Two long coil springs carry part of the weight of a probe station's platen; each needs a rod inside it, which also stops anyone from lifting the platen off its drive. Heights count from the top of the base, where an M6 thread 14 mm deep takes the rod: the spring stands on the base, is 15 mm outside and 11.4 mm inside, 260 mm long when free and 190 to 205 mm at work, and pushes with about 80 N; the platen's rear beam is lowered over the rod with an 11 mm hole, which widens to 16 mm at a height of 257 mm. That step rises 15 mm with the platen, and just beyond this a 15 mm washer under an M5 screw on the rod's end has to catch it. The room is clean and dry, and 120 rods a year are needed.

A spring about 20 times as long as its mean diameter (260 / 13.2 mm) buckles unless something guides it. A rod of 10 mm does so with 0.7 mm of room all round, and passes the beam's hole with 0.5 mm.

Its length above the base is 273 mm: 257 mm to the step, 15 mm of lift and 1 mm of play before the washer catches. That is also 13 mm more than the free spring, so the beam finds the rod before it begins to press the spring. The last 3 mm taper to 8 mm, to lead spring and beam on.

The rod is bright bar of stainless 303 and is machined at its ends only. At 27 times its diameter it would bend away from a tool in the middle, and the drawn surface is good enough for a spring to slide on. An M6 stud of 12 mm holds it in the base; the top has an M5 thread 11 mm deep.

The model, in OpenSCAD:

```openscad
// Spring rod.

$fn = 96;

eps = 0.01;

M5_PITCH = 0.8;
M6_PITCH = 1;
M6_RELIEF = 1.5;  // width of the groove that the thread ends in
FOOT_H = 50;
BASE_STUD = 12;
BASE_T = 20;
BASE_TOP = FOOT_H + BASE_T;
BEAM_Z = 260;
BEAM_H = 92;
PLATEN_Z = BEAM_Z + BEAM_H;
LOAD_LIFT = 5;
BALANCE_ROD_D = 10;
FINE_LIFT = 10;
LIFT_STOP_THREAD = 11;
CAGE_DEPTH = 25;
BALANCE_ROD_L = PLATEN_Z - CAGE_DEPTH + LOAD_LIFT + FINE_LIFT + 1 - BASE_TOP;

function round_tenth(x) = round(10 * x) / 10;

// Revolves an outline of [diameter, z] about z.
module turned(profile) {
    rotate_extrude()
        polygon([for (p = profile) [p[0] / 2, p[1]]]);
}

// Drills down from z = top.
module drill(top, d, depth) {
    translate([0, 0, top - depth])
        cylinder(d = d, h = depth + eps);
}

// Outline of an outside thread, from the chamfer at its tip up to the relief at its shoulder.
function stud(m, shoulder, tip, pitch, relief) =
    let (root = round_tenth(m - 1.4 * pitch))
    [
        [root, tip],
        [m, tip + (m - root) / 2],
        [m, shoulder - relief],
        [root, shoulder - relief],
        [root, shoulder]
    ];

// Blind thread: the core hole runs three pitches further.
module tap(top, m, depth, pitch) {
    drill(top, round_tenth(m - pitch + 0.01), depth + 3 * pitch);
    drill(top, m, depth);
}

// Longer than its spring when free.
module spring_rod() {
    top = BALANCE_ROD_L;
    difference() {
        turned(concat(
            [[0, -BASE_STUD]],
            stud(6, 0, -BASE_STUD, M6_PITCH, M6_RELIEF),
            [
                [BALANCE_ROD_D, 0],
                [BALANCE_ROD_D, top - 3],
                [BALANCE_ROD_D - 2, top],
                [0, top]
            ]
        ));
        tap(top, 5, LIFT_STOP_THREAD, M5_PITCH);
    }
}

spring_rod();
```
